Two camera modules on a tunnel trolley look up and outward, 58° to each side of the vertical. They swing between two plates. This is the inner plate, which also carries the whole group on the camera head.

Coordinates: y from the head's centre, z above the head box's roof.
- Each module pivots on a 5 mm dowel at y = ±126.6, z = 229, and is aimed by ±3°. It is clamped at the other plate.
- One face lies flat on the head's main plate. Four M6 screws come through that plate at (±118, 207) and (±139, 180).
- A spacer bar to the other plate ends against the opposite face, with M6 threads at y = ±11, z = 280.
- Leads run over the main plate below z = 110; keep clear of them.

The group weighs about 6 kg, centred 64 mm from the main plate; allow 5 g. 20 a year, outdoors and in wet tunnels.

The points to be joined lie on an arch: a bar across the top for the spacer, and a leg down each side, sloping with its module. So the plate is cut to that shape, with a 42 mm deep bar and legs that end 129 mm above the roof, over the leads.

6 kg at 5 g, 64 mm out, is 19 N m. Tipping about the legs' ends, it pulls less than 100 N on each upper screw, so strength isn't the issue. The plate is 12 mm thick to give the M6 threads two diameters and the pivot dowels a long bearing.

The pivot holes are reamed to 5.03 mm, a close slip fit, so that the modules swing without shake. The two spacer screws are countersunk, because their heads are on the face that lies against the main plate.

It is laser-cut 6061-T6, with holes drilled and reamed in a jig, edges broken, and anodised.

The model, in CadQuery:

```python
"""Inner arch, drawn lying flat: x and y here are the brief's y and z. The face at z = 12 lies on the main plate, and z = 0 faces the modules."""

import math
import cadquery as cq

SIDES = (-1, 1)
BOX_TOP = 1448
CHEEK_T, CHEEK_RIM = 12, 7
SLANT_MODULE = (110, 1715)
SLANT = 58
ARCH_BAR, ARCH_LEG = (1700, 1742), 42
TIE_SCREW = 11
FRONT_TIE = (0, 1728)
JOIN_SCREWS = [(s * y, z) for y, z in ((118, 1655), (139, 1628)) for s in SIDES]
PLATE_Y = (-52, 136)
PLATE_T = 12
PIVOT_Y = 41
CLEAR = {3: 3.4, 4: 4.5, 5: 5.5, 6: 6.6, 8: 9}
SLIP_FIT = 0.03


def on_cheek(y, z):
    """Where a point of the right-hand slanted module falls on the arch."""
    a = math.radians(SLANT)
    return (
        SLANT_MODULE[0] + y * math.cos(a) + z * math.sin(a),
        SLANT_MODULE[1] - BOX_TOP - y * math.sin(a) + z * math.cos(a),
    )


def arch_corners():
    """Corners of the outline as (x, y, radius)."""
    low, high = (z - BOX_TOP for z in ARCH_BAR)
    horn, toe = PLATE_Y[0] - 3, PLATE_Y[1] + 3
    heel = on_cheek(toe, -ARCH_LEG)
    crook = heel[0] - (low - heel[1]) / math.tan(math.radians(SLANT))
    root = on_cheek(horn, -16)
    half = [
        (crook, low, 8),
        (*heel, 5),
        (*on_cheek(toe, CHEEK_RIM), 5),
        (*on_cheek(horn, CHEEK_RIM), 5),
        (*root, 2),
        (root[0] - 14, high, 8),
    ]
    return half + [(-y, z, r) for y, z, r in half[::-1]]


corners = arch_corners()
arch = cq.Workplane("XY").polyline([c[:2] for c in corners]).close().extrude(CHEEK_T)
for x, y, r in corners:
    arch = arch.edges("|Z").edges(cq.selectors.NearestToPointSelector((x, y, CHEEK_T / 2))).fillet(r)

pivot = on_cheek(PIVOT_Y, -PLATE_T / 2)
pivots = [(s * pivot[0], pivot[1]) for s in SIDES]
ties = [(FRONT_TIE[0] + s * TIE_SCREW, FRONT_TIE[1] - BOX_TOP) for s in SIDES]
joins = [(y, z - BOX_TOP) for y, z in JOIN_SCREWS]

result = (
    arch.faces(">Z")
    .workplane(origin=(0, 0, CHEEK_T))
    .tag("top")
    .pushPoints(pivots)
    .hole(5 + SLIP_FIT)
    # Seats of ISO 10642 screws
    .workplaneFromTagged("top")
    .pushPoints(ties)
    .cskHole(CLEAR[6], round(2.24 * 6 + 0.1, 1), 90)
    .workplaneFromTagged("top")
    .pushPoints(joins)
    .hole(6)
)
```
